The front legs of a 437 kg spraying aircraft lean outward, and something must tie them together and hang them from the frame.

Datum: the aircraft's middle line, at the underside of the floor plate.

- Legs: aluminium box, 100 mm wide and 40 mm fore and aft. Their inner faces lean 12°, spreading downward, and stand 371.4 mm from the middle at 53.5 mm below the plate.
- Suspension: two M10 studs, 303.4 mm either side of the middle, in spacer sleeves of 20 mm diameter that come down from the plate and pass through this part.
- Belly skin: its outside is 19.5 mm below the plate; stay under it.
- Hard landing: each foot pushes up with 5 kN, 554 mm from the middle.
- Outdoors, with crop chemicals and mud.
- Twelve a year, so no special tooling.

Each foot pushes 554 − 303 = 251 mm outside its stud, so the beam bends with 5,000 × 0.251 = 1,250 N m all the way between the studs. That calls for depth and a thick wall.

I take 6061 box section, 80 mm high, 40 mm wide and 5 mm thick. The width equals the legs' depth, so the faces run flush for welding. With a section modulus of 21,200 mm³ the plain beam sees 59 MPa.

The sleeves need 20.2 mm holes through top and bottom, which take half of each flange. That leaves a section modulus of 14,100 mm³, and the stress rises to about 89 MPa if the welded-in sleeve gives nothing back. This is the weak spot, beside a weld, and I want it drop-tested.

The hard landing sets the height. Beside a weld 6061-T6 yields at about 110 MPa, so 89 MPa leaves a fifth in hand. A section 60 mm high would see 148 MPa at the holes, a third more than the yield.

The underside lies 103.5 mm below the floor plate. I ask the designer of this beam's sleeves and studs to make the sleeves 103.5 mm long and the studs 320 mm, each 20 mm longer than a 60 mm high beam would need.

Both ends are sawn at 12° to lie on the legs. The top sits 23.5 mm below the floor plate, 4 mm clear of the belly skin. One saw setting and two drilled holes finish it.

The part in build123d (millimetres):

```python
"""Gear beam. The origin is the beam's own centre, 63.5 mm below the underside of the floor plate; z points up."""

import math
from build123d import *

ARM_Z = 800
FRONT_AXIS = (1700, -1000, -15, 25)
REAR_AXIS = (1920, 1000, 20, -25)
FRONT_CLAMPS = (90, 290)
CLAMP_BOLT = 90
LEG_W = 100
LEG_T = 40
LEG_TOP, SPLAY = (414, 694), 12
GEAR_BEAM_H, GEAR_BEAM_WALL, GEAR_BEAM_Z, GEAR_SLEEVE_D = 80, 5, 644, 20
SIDES = (1, -1)


def outline(points, plane=Plane.XY):
    """Sketch of a closed polygon of (u, v) or (u, v, corner radius)."""
    with BuildSketch(plane) as sketch:
        with BuildLine():
            Polyline(*[p[:2] for p in points], close=True)
        make_face()
        for u, v, radius in [p for p in points if len(p) == 3]:
            fillet(sketch.vertices().sort_by_distance((u, v, 0))[0], radius)
    return sketch.sketch


def both_halves(half):
    """A right half outline, completed by its mirror image."""
    return half + [(-p[0], *p[1:]) for p in reversed(half) if p[0]]


def pairs(spots):
    """Each (x, ...) on the right and on the left."""
    return [(side * x, *rest) for x, *rest in spots for side in (SIDES if x else (1,))]


def cos(angle):
    return math.cos(math.radians(angle))


def tan(angle):
    return math.tan(math.radians(angle))


def point(place, x=0, y=0, z=0):
    return (place * Pos(x, y, z)).position


ARM_AXES = [(-1, FRONT_AXIS), (1, FRONT_AXIS), (1, REAR_AXIS), (-1, REAR_AXIS)]
HEADINGS = [axis[2] if side > 0 else 180 - axis[2] for side, axis in ARM_AXES]
SPARS = [Location((0, axis[1] - axis[0] * tan(axis[2]), ARM_Z), heading) * Rot(90 - 90 * side, 0, 0) for (side, axis), heading in zip(ARM_AXES, HEADINGS)]  # y aft
GEAR_BOLT_X = point(SPARS[1], FRONT_CLAMPS[1], CLAMP_BOLT).X
GEAR_BEAM_HALF = LEG_TOP[0] - LEG_W / 2 / cos(SPLAY) + (LEG_TOP[1] - GEAR_BEAM_Z) * tan(SPLAY)
GEAR_SLEEVE_HOLE = GEAR_SLEEVE_D + 0.2

lean = GEAR_BEAM_H / 2 * tan(SPLAY)
with BuildPart() as beam:
    extrude(outline(both_halves([(GEAR_BEAM_HALF + lean, -GEAR_BEAM_H / 2), (GEAR_BEAM_HALF - lean, GEAR_BEAM_H / 2)]), Plane.XZ), LEG_T / 2, both=True)
    Box(3 * GEAR_BEAM_HALF, LEG_T - 2 * GEAR_BEAM_WALL, GEAR_BEAM_H - 2 * GEAR_BEAM_WALL, mode=Mode.SUBTRACT)
    with Locations(*pairs([(GEAR_BOLT_X, 0)])):
        Hole(GEAR_SLEEVE_HOLE / 2)

result = beam.part
```
